- Hangs a column of LED cabinets from an eye, or carries one on two feet. 1,000 a year, outdoors.
- Places, in mm: from mid-length / back from LED face.
- Above: M24 eye at 0/26, its nut block (58 × 51 × 36) inside; four M8-tailed pins at ±111.5/40 and ±69/31.
- Below: 14 mm cabinet pins enter at those same four places, 14 mm lock heads at ±130.5/51.5. Catch units, 60 × 56 × 46 high, go in from behind and sit 12 above the underside.
- Feet: M24 screws at ±185.5/38 in 34 mm square blocks, keyed from above.
- Back: M10 bolts at ±82.5, 23.5 and 61 high.
- Two spirit levels, 56 × 11 × 9, seen from above and behind.
- Fixings, sideways/back from the axis of the eye, foot or lock: nut block, M6 countersunk from above at 0/27 and ±21.5/-9.5; foot blocks, M4 from below at ±13/±13; catch units, M5 from below at ±16.5/6.5 and 4 mm dowels at ±24.5/14. Levels: two M3 each, 44 apart.
- Hung: 1,530 N at the eye; per lock 1,880 N down, and 1,115 N up at 69 back. Must survive five times. Stacked: 640 N.
- Columns: 500 wide, angled up to 10°; don't touch their outermost LEDs.

Two flat seating faces with catches and feet between them call for a box, and 1,000 a year justifies an extrusion die. I use 6061-T6, sawn, milled from three sides and anodised.

Top and floor are 12 mm. Beside a lock the floor bends with 1,115 N × 17.5 mm = 19.5 N m, about 18 MPa on the 60 mm under the catch less its entry hole. The screen wall is 5 mm. The window wall is 10, which gives the M10 bolts one diameter of thread, and 12 behind the rear level.

Three windows start level with the floor, so that the nut block and catch units slide in. The side ones, 66 by 50.5, leave 3 mm each side of a unit. The M10 holes lie in the solid wall between them.

Rebates of 6 by 3 keep both seating faces off the outermost LEDs. The ends are mitred from 480 at the front to 412 at the back, which leaves hand room between angled columns. The rear level's pocket has a ledge milled parallel to the seating faces, to set the level against.

CAD program (FreeCAD, mm):

```python
"""Beam. Origin at mid-length and mid-depth, 45 behind the LED face, on the underside. +y points to the LEDs, +z up; FRONT is the back face, towards the crew."""

import math
import FreeCAD as App
import Part
from FreeCAD import Vector

SIDES = (-1, 1)
CLEARANCE = {3: 3.4, 4: 4.5, 5: 5.5, 6: 6.6, 24: 25}
EDGE, SMALL_EDGE, THREAD_MOUTH = 1, 0.5, 0.2
LENGTH, DEPTH, HEIGHT = 480, 90, 102
FLANGE, WINDOW_WALL, SCREEN_WALL, INNER_R = 12, 10, 5, 3
LEVEL_STRIP = 2  # thickens the window wall above its windows, behind the sunk level
REBATE_W, REBATE_H = 6, 3  # keeps both seating faces off the outermost LEDs
MITRE_X, MITRE_Y = 34, 71
END_NOTCH = 7
CENTRE_WINDOW, SIDE_WINDOW, WINDOW_R = (110, 66), (66, 50.5), 7
GROOVE_X, GROOVE_W, GROOVE_L, GROOVE_DEPTH, POCKET_R = 51, 13, 77.5, 5.5, 3.5
CONNECTOR_THREAD, CONNECTOR_X, CONNECTOR_Z = 10, 82.5, (23.5, 61)  # M10 for the ground base connector
KEY_HOLE = 14  # lets the hex key down to the spindle
ENTRY_HOLE = 14.5  # for the cabinet's locating pins and lock heads, taken as 14 mm
COUNTERBORE, COUNTERBORE_DEPTH = {4: 7.5, 5: 9.2}, 6  # for the cap screws that go in from below
EYE_Y = 19
EYE_THREAD = 24
NUT_SCREW = 6
COUNTERSINK = 13.2
NUT_SCREWS = [(0, -27), (21.5, 9.5), (-21.5, 9.5)]
PINS = [(s * x, y) for x, y in ((111.5, 5), (69, 14)) for s in SIDES]
PIN_THREAD = 8
LEVEL_W = 11
LEVEL_SCREW = 3
LEVEL_SCREW_X = 22
LEVEL_POCKET, LEVEL_DEPTH = (58, 14), 9
TOP_LEVEL, WALL_LEVEL_Z, WALL_POCKET_TOP = (100, -25), 81.5, 89.5
LEVEL_LEDGE = 2.5  # the wall's level is pushed up against this ledge, milled parallel to the seating faces
FOOT_X, FOOT_Y = 185.5, 7
BLOCK_SCREW = 4
BLOCK_SCREWS = [(a * 13, b * 13) for a in SIDES for b in SIDES]
SPINDLE_D = 24
LOCK_X, LOCK_Y = 130.5, -6.5
RECEIVER_SCREW = 5
RECEIVER_SCREWS = [(s * 16.5, -6.5) for s in SIDES]
DOWELS = [(s * 24.5, -14) for s in SIDES]  # these place each catch unit on the floor
DOWEL_SLIP = 4.1
FRONT = -DEPTH / 2
FEET = [(s * FOOT_X, FOOT_Y) for s in SIDES]
LOCKS = [(s * LOCK_X, LOCK_Y) for s in SIDES]
WINDOWS = [(0, *CENTRE_WINDOW), *[(x, *SIDE_WINDOW) for x, _ in LOCKS]]
CONNECTOR_HOLES = [(s * CONNECTOR_X, z) for s in SIDES for z in CONNECTOR_Z]
NUT_SCREW_HOLES = [(x, EYE_Y + y) for x, y in NUT_SCREWS]
BLOCK_SCREW_HOLES = [(x + a, y + b) for x, y in FEET for a, b in BLOCK_SCREWS]
RECEIVER_SCREW_HOLES = [(x + a, y + b) for x, y in LOCKS for a, b in RECEIVER_SCREWS]
DOWEL_HOLES = [(x + a, y + b) for x, y in LOCKS for a, b in DOWELS]
TOP_LEVEL_HOLES = [(TOP_LEVEL[0] + s * LEVEL_SCREW_X, TOP_LEVEL[1]) for s in SIDES]
WALL_LEVEL_HOLES = [(s * LEVEL_SCREW_X, WALL_LEVEL_Z) for s in SIDES]
NOTCH_DEPTH = WINDOW_WALL + LEVEL_STRIP + INNER_R
UNDERSIDE_SCREWS = {BLOCK_SCREW: BLOCK_SCREW_HOLES, RECEIVER_SCREW: RECEIVER_SCREW_HOLES}


def oblong(x, y, length, width, radius=0):
    """Corners of a rectangle about x, y, anticlockwise, each with its radius."""
    return [(x + a * length / 2, y + b * width / 2, radius) for a, b in ((-1, -1), (1, -1), (1, 1), (-1, 1))]


def symmetric(half):
    """A whole outline from its right half."""
    return [*half, *[(-x, *rest) for x, *rest in reversed(half)]]


def outline(corners, plane=App.Placement(), offset=0):
    """A closed wire through corners (x, y) or (x, y, radius), offset along the plane's normal."""
    points = [plane.multVec(Vector(c[0], c[1], offset)) for c in corners]
    turns = []
    for i, corner in enumerate(corners):
        point = points[i]
        radius = corner[2] if len(corner) > 2 else 0
        if radius:
            back = (points[i - 1] - point).normalize()
            ahead = (points[(i + 1) % len(points)] - point).normalize()
            half = back.getAngle(ahead) / 2
            reach = radius / math.tan(half)
            middle = point + (back + ahead).normalize() * (radius / math.sin(half) - radius)
            turns.append((point + back * reach, middle, point + ahead * reach))
        else:
            turns.append((point,))
    edges = []
    for i, turn in enumerate(turns):
        if len(turn) == 3:
            edges.append(Part.Arc(*turn).toShape())
        edges.append(Part.LineSegment(turn[-1], turns[(i + 1) % len(turns)][0]).toShape())
    return Part.Wire(edges)


def cut_pocket(part, face, x, y, length, width, radius, depth, edge=0):
    """A round-cornered pocket into a face of the part, with a chamfered mouth."""
    corners = oblong(x, y, length, width, radius)
    inward = face.Rotation.multVec(Vector(0, 0, -depth))
    part = part.cut(Part.Face(outline(corners, face)).extrude(inward))
    if edge:
        mouth = oblong(x, y, length + 2 * edge, width + 2 * edge, radius + edge)
        part = part.cut(Part.makeLoft([outline(mouth, face), outline(corners, face, -edge)], True, True))
    return part


def cut_holes(part, face, places, diameter, depth, edge=0):
    """Holes into a face of the part, with a chamfered mouth."""
    r = diameter / 2
    inward = face.Rotation.multVec(Vector(0, 0, -1))
    centres = [face.multVec(Vector(x, y, 0)) for x, y in places]
    part = part.cut([Part.makeCylinder(r, depth, c, inward) for c in centres])
    if edge:
        part = part.cut([Part.makeCone(r + edge, r, edge, c, inward) for c in centres])
    return part


UNDERSIDE = App.Placement(Vector(0, 0, 0), App.Rotation(Vector(0, 1, 0), 180))
BEAM_SECTION = [
    (FRONT, EDGE), (FRONT + EDGE, 0), (DEPTH / 2 - REBATE_W, 0), (DEPTH / 2 - REBATE_W, REBATE_H), (DEPTH / 2, REBATE_H),
    (DEPTH / 2, HEIGHT - REBATE_H), (DEPTH / 2 - REBATE_W, HEIGHT - REBATE_H), (DEPTH / 2 - REBATE_W, HEIGHT),
    (FRONT + EDGE, HEIGHT), (FRONT, HEIGHT - EDGE)]
BEAM_VOID = [
    (FRONT + WINDOW_WALL, FLANGE, INNER_R), (DEPTH / 2 - SCREEN_WALL, FLANGE, INNER_R), (DEPTH / 2 - SCREEN_WALL, HEIGHT - FLANGE, INNER_R),
    (FRONT + WINDOW_WALL + LEVEL_STRIP, HEIGHT - FLANGE, INNER_R), (FRONT + WINDOW_WALL + LEVEL_STRIP, FLANGE + CENTRE_WINDOW[1]),
    (FRONT + WINDOW_WALL, FLANGE + CENTRE_WINDOW[1] - LEVEL_STRIP)]
BEAM_PLAN = symmetric([(LENGTH / 2 - MITRE_X, FRONT), (LENGTH / 2, FRONT + MITRE_Y), (LENGTH / 2, DEPTH / 2)])
END_NOTCHES = [(s * (LENGTH / 2 - MITRE_X - END_NOTCH + 1.5 * WINDOW_R), HEIGHT / 2, 3 * WINDOW_R, HEIGHT - 2 * FLANGE, WINDOW_R) for s in SIDES]
WALL_POCKET = (0, WALL_POCKET_TOP - LEVEL_POCKET[1] / 2 - POCKET_R / 2, LEVEL_POCKET[0], LEVEL_POCKET[1] + POCKET_R, POCKET_R)
LEVEL_SEAT = (0, WALL_LEVEL_Z - POCKET_R / 2, LEVEL_POCKET[0], LEVEL_W + POCKET_R, POCKET_R)
GROOVE_MOUTHS = [(s * GROOVE_X, HEIGHT, GROOVE_W, 2 * GROOVE_DEPTH, SMALL_EDGE) for s in SIDES]
GROOVES = [(s * GROOVE_X, FRONT + (GROOVE_L - GROOVE_W / 2) / 2, GROOVE_W, GROOVE_L + GROOVE_W / 2, POCKET_R) for s in SIDES]

top = App.Placement(Vector(0, 0, HEIGHT), App.Rotation())
wall = App.Placement(Vector(0, FRONT, 0), App.Rotation(Vector(1, 0, 0), 90))
section = App.Placement(Vector(0, 0, 0), App.Rotation(Vector(1, 1, 1), 120))  # x along +y, y along +z

beam = Part.Face(outline(BEAM_PLAN)).extrude(Vector(0, 0, HEIGHT))
end_edges = [e for e in beam.Edges if e.BoundBox.ZLength < 1 and e.BoundBox.YLength > 1]
beam = beam.makeChamfer(SMALL_EDGE, end_edges)
beam = beam.common(Part.Face(outline(BEAM_SECTION, section, -LENGTH)).extrude(Vector(2 * LENGTH, 0, 0)))
beam = beam.cut(Part.Face(outline(BEAM_VOID, section, -LENGTH)).extrude(Vector(2 * LENGTH, 0, 0)))
for s in SIDES:
    mitre = App.Placement(
        Vector(s * (LENGTH / 2 - MITRE_X), FRONT, HEIGHT / 2),
        App.Rotation(Vector(s * MITRE_X, MITRE_Y, 0), Vector(0, 0, s), Vector(s * MITRE_Y, -MITRE_X, 0), "ZXY"))
    beam = beam.cut(Part.makeLoft(
        [outline(oblong(0, 0, 2 * DEPTH, HEIGHT - 2 * (FLANGE - SMALL_EDGE - out)), mitre, out) for out in (EDGE, -SMALL_EDGE)],
        True, True))
# Window wall
for x, width, height in WINDOWS:
    beam = cut_pocket(beam, wall, x, FLANGE + height / 2, width, height, WINDOW_R, WINDOW_WALL + INNER_R, EDGE)
for notch in END_NOTCHES:
    beam = cut_pocket(beam, wall, *notch, NOTCH_DEPTH, SMALL_EDGE)
beam = cut_pocket(beam, wall, *WALL_POCKET, LEVEL_DEPTH - LEVEL_LEDGE, EDGE)
beam = cut_pocket(beam, wall, *LEVEL_SEAT, LEVEL_DEPTH)
beam = cut_holes(beam, wall, CONNECTOR_HOLES, CONNECTOR_THREAD, WINDOW_WALL, THREAD_MOUTH)
beam = cut_holes(beam, wall, WALL_LEVEL_HOLES, LEVEL_SCREW, WINDOW_WALL + LEVEL_STRIP)
# Top wall
for groove, mouth in zip(GROOVES, GROOVE_MOUTHS):
    beam = cut_pocket(beam, top, *groove, GROOVE_DEPTH, EDGE)
    beam = cut_pocket(beam, wall, *mouth, EDGE, EDGE)
beam = cut_pocket(beam, top, *TOP_LEVEL, *LEVEL_POCKET, POCKET_R, LEVEL_DEPTH, EDGE)
beam = cut_holes(beam, top, TOP_LEVEL_HOLES, LEVEL_SCREW, FLANGE)
beam = cut_holes(beam, top, FEET, KEY_HOLE, FLANGE, SMALL_EDGE)
beam = cut_holes(beam, top, PINS, PIN_THREAD, FLANGE, THREAD_MOUTH)
beam = cut_holes(beam, top, [(0, EYE_Y)], CLEARANCE[EYE_THREAD], FLANGE, EDGE)
beam = cut_holes(beam, top, NUT_SCREW_HOLES, CLEARANCE[NUT_SCREW], FLANGE, (COUNTERSINK - CLEARANCE[NUT_SCREW]) / 2)
# Floor: pin holes, and the entries and screw holes
beam = cut_holes(beam, UNDERSIDE, PINS, ENTRY_HOLE, FLANGE, SMALL_EDGE)
beam = cut_holes(beam, UNDERSIDE, LOCKS, ENTRY_HOLE, FLANGE, EDGE)
beam = cut_holes(beam, UNDERSIDE, FEET, CLEARANCE[SPINDLE_D], FLANGE, SMALL_EDGE)
for thread, places in UNDERSIDE_SCREWS.items():
    beam = cut_holes(beam, UNDERSIDE, places, CLEARANCE[thread], FLANGE)
    beam = cut_holes(beam, UNDERSIDE, places, COUNTERBORE[thread], COUNTERBORE_DEPTH)
beam = cut_holes(beam, UNDERSIDE, DOWEL_HOLES, DOWEL_SLIP, FLANGE, SMALL_EDGE)

result = beam.removeSplitter()
Part.show(result)
```
